- Job: fixes a swivel caster under a cart and forms the upper track of its swivel. Heights are below the mounting face, radii from the swivel axis.
- Cart: flat pad, 65 mm square; M6 screws from below on any square from 38 to 48 mm, with 12 mm washers.
- Balls: 18 of 4.5 mm, centres at radius 13.5 mm, 5 mm down.
- Race cup: seats flat against the underside, 4.5 mm down, out to radius 8.2 mm. This seat and the track set the swivel's play.
- Rivet: 14 mm shank on the axis; head 23 mm across and 2.3 mm high, on the upper side, never above the mounting face.
- Fork crown, turning below: 6.7 mm down at radius 16 mm, falling to 12.5 mm beyond radius 20 mm. Keep grease in and coarse dirt out.
- Load: 1,472 N upward, 24 mm off the axis.
- Washed daily. 200,000 a year.

The washers set the outline: 48 + 12 = 60 mm square, with 6 mm corners concentric with the outermost washers. Four diagonal slots, 6.3 mm wide, take every screw square.

Stainless 304 stands the washing without plating. The rivet's head needs 2.3 mm of the 4.5 mm above the cup, so the sheet can be 2.2 mm at most; I take 2 mm, which leaves the head 0.2 mm below the pad.

The plate is blanked, drawn, coined and then pierced. The track's radius is 2.275 mm, close to the ball's. Track and cup seat are coined on the same face, so sheet thickness doesn't alter the play.

Outside the balls a ring channel dips to 0.9 mm from the crown. A washer on the 38 mm square reaches in to radius 20.9 mm and would land on the channel's bend. At each slot the channel's floor therefore rises by 2.8 mm and its wall draws in, so that on the diagonal the flat starts at that radius.

The steel alone would leave a gap of 3 mm to the crown at each slot and bare the balls, and so would neither keep grease in nor coarse dirt out. Each of the four rises therefore takes a rubber filler bonded to its underside, from radius 16 to 20 mm, that carries on the channel's underside as it runs between the slots. This brings the gap back to 0.9 mm. Each filler spans 40°. Square inner corners would thin to a feather edge of 0.1 mm, so they are rounded to 2 mm, which keeps the rubber at least 0.3 mm thick; just past its ends the gap is 1.2 mm at most, and the channel again covers the balls. The balls reach out to radius 15.75 mm and the washers in to 20.9 mm, so the fillers clear them by 0.25 mm and 0.9 mm.

The fillers are a piece of their own, and the program draws the steel alone. I ask their designer for the radii, the span and the rounded corners above, with an underside curved to 4 mm radius about a centre 2.5 mm down at radius 19.3 mm, and a top that fills up to the steel. They are nitrile rubber, which stands both the grease and the washing. All four are vulcanised onto the primed steel in one mould, after piercing.

The model, in CadQuery:

```python
"""Top plate, drawn at its height above the floor: the mounting face is at z = 100."""

from math import asin, atan2, cos, dist, radians, sin, sqrt
import cadquery as cq

HEIGHT = 100
UPPER_BALL = 4.5
UPPER_ROW = (13.5, 95)
BALL_PLAY = 0.025  # to each track, which is greased
UPPER_TRACK = UPPER_BALL / 2 + BALL_PLAY
PLATE_W, PLATE_T, PLATE_CORNER = 60, 2, 6
SLOT_W, SLOT_IN, SLOT_OUT = 6.3, 38, 48  # M6 screws on squares of 38 to 48
SEAT_Z, SEAT_R, SEAT_BEND = 97.5, 9.3, 1.5  # the rivet's seat
CHANNEL_Z, CHANNEL_WALL = 95.5, 0.5  # the channel's floor, and the straight between its bends
CHANNEL_BEND, FLANGE_BEND = 2, 1.5  # inner radii
RELIEF_Z, RELIEF_FADE = 98.3, 7  # at each slot the floor rises and the wall draws in, to seat an ISO 4017 M6 head on an ISO 7089 washer
RIVET_HOLE = 14


def contour(bends, depth=0):
    """The ends of the tangents that join a form's bends, `depth` under its upper face."""
    lines = []
    for (r0, z0, a), (r1, z1, b) in zip(bends, bends[1:]):
        slope = atan2(z1 - z0, r1 - r0) - asin((b - a) / dist((r0, z0), (r1, z1)))
        r_down, z_down = sin(slope), -cos(slope)
        lines.append((
            (r0 + r_down * (a + depth), z0 + z_down * (a + depth)),
            (r1 + r_down * (b + depth), z1 + z_down * (b + depth)),
        ))
    return lines


def plate_form(floor):
    """The plate's form where its channel's floor lies at that height."""
    ring, flange, z = UPPER_TRACK + PLATE_T, FLANGE_BEND + PLATE_T, floor + CHANNEL_BEND
    channel_r = UPPER_ROW[0] + sqrt((ring + CHANNEL_BEND) ** 2 + CHANNEL_WALL**2 - (z - UPPER_ROW[1]) ** 2)
    flange_r = channel_r + sqrt((flange + CHANNEL_BEND) ** 2 + CHANNEL_WALL**2 - (z - HEIGHT + flange) ** 2)
    return [(1, SEAT_Z, 0), (SEAT_R, SEAT_Z + SEAT_BEND, SEAT_BEND), (*UPPER_ROW, -ring),
            (channel_r, z, CHANNEL_BEND), (flange_r, HEIGHT - flange, -flange), (PLATE_W, HEIGHT, 0)]


def plate_section(form, angle):
    """The plate's closed outline in the radial plane at that angle."""
    a = radians(angle)
    upper = contour(form)
    lower = [(end, start) for start, end in reversed(contour(form, PLATE_T))]
    outline = cq.Workplane(cq.Plane((0, 0, 0), (cos(a), sin(a), 0), (sin(a), -cos(a), 0)))
    outline = outline.moveTo(*upper[0][0]).lineTo(*upper[0][1])
    for start, end in upper[1:]:
        outline = outline.tangentArcPoint(start, relative=False).lineTo(*end)
    outline = outline.lineTo(*lower[0][0]).lineTo(*lower[0][1])
    for start, end in lower[1:]:
        outline = outline.tangentArcPoint(start, relative=False).lineTo(*end)
    return outline.close().val()


def plate_body():
    """The plate as pressed and not yet trimmed: a quarter is lofted through one relief, and patterned."""
    sections = []
    for angle in range(0, 91, 5):
        form = plate_form(CHANNEL_Z + (RELIEF_Z - CHANNEL_Z) * sin(radians(2 * angle)) ** RELIEF_FADE)
        sections.append(plate_section(form, angle))
    quarter = cq.Workplane(obj=cq.Solid.makeLoft(sections))
    skin = quarter.faces("not %PLANE").vals()
    places = [cq.Location((0, 0, 0), (0, 0, 1), angle) for angle in (0, 90, 180, 270)]
    shell = cq.Shell.makeShell([face.moved(place) for place in places for face in skin])
    return cq.Workplane(obj=cq.Solid.makeSolid(shell))


trim = (
    cq.Workplane("XY")
    .rect(PLATE_W, PLATE_W)
    .extrude(HEIGHT + PLATE_T)
    .edges("|Z")
    .fillet(PLATE_CORNER)
    .faces(">Z")
    .workplane()
    .hole(RIVET_HOLE)
    .polarArray((SLOT_IN + SLOT_OUT) / 2 / sqrt(2), 45, 360, 4)
    .slot2D((SLOT_OUT - SLOT_IN) / sqrt(2) + SLOT_W, SLOT_W)
    .cutThruAll()
)

# The steel alone: the rubber fillers under the four rises are a piece of their own
result = plate_body().intersect(trim)
```
